- The pivot on which a small link turns as it pushes a sliding weight to and fro.
- Link: acetal sheet 2.0 mm thick, with an eye 3.3 mm across.
- An M2 screw with a 4 mm head clamps the part on to the flat top of the brass weight. The link must stay free when the screw is tight.
- Normal push about 1 N. If the weight jams at the end of its travel, the servo's 0.27 N m on a lever of 4.5 mm gives 60 N.
- The link swings less than a turn, slowly, dry and without grease.
- 120 a year.

Without a spacer, tightening the screw would clamp the link. The bush takes the clamping force instead, so it must be longer than the link is thick: 2.4 mm against 2.0 mm leaves 0.4 mm of end play.

It is 3.2 mm across, for 0.1 mm of play in the eye, and its 2.1 mm bore slips over the screw. The wall is then 0.55 mm, enough in brass for an M2 screw's clamping. The screw's 4 mm head overlaps the eye, so the link can't climb off.

In a jam, the acetal sees 60 / (3.2 x 2.0) = 9.4 MPa, which it bears. Acetal on brass runs well dry, and brass is quick to face, drill and part off from bar.

The model, in CadQuery:

```python
"""Link bush."""

import cadquery as cq

result = cq.Workplane("XY").circle(1.6).circle(1.05).extrude(2.4)
```
